The top of a robot's inner arm has a 96 mm opening over the shoulder, through which fitters reach the joint's screws. It needs a cover that keeps out dust and dropped screws, comes off with a hand tool and carries no load. The arm is 120 mm wide with long edges rounded to 6 mm, is painted, and has four M3 threads on a 104 mm circle around the opening, at 45° to its length. Yearly need: 1,000, for dry indoor use.

Nothing loads this part, so a flat disc does the job. It is 1 mm aluminium sheet, laser-cut and painted like the arm; a moulded lid would need a tool for no gain.

The four 3.4 mm holes follow the arm's threads. The disc is 112 mm across, which leaves 2.3 mm of metal outside each hole and covers the opening's edge by 8 mm all round.

The arm's flat is only 108 mm wide between its rounded edges, so at each side the disc reaches 2 mm past it. The gap there is 6 − √(6² − 2²) = 0.3 mm, outside the sealing width, and does no harm against dust in a dry hall.

The part in CadQuery (millimetres):

```python
"""Shoulder lid."""

import cadquery as cq

CLEAR = {2.5: 2.9, 3: 3.4, 4: 4.5, 5: 5.5, 6: 6.6, 8: 9}
ARM_LID_D, ARM_LID_T, ARM_LID_CIRCLE = 112, 1, 104

result = (
    cq.Workplane("XY")
    .circle(ARM_LID_D / 2)
    .extrude(ARM_LID_T)
    .polarArray(ARM_LID_CIRCLE / 2, 45, 360, 4)
    .circle(CLEAR[3] / 2)
    .cutThruAll()
)
```
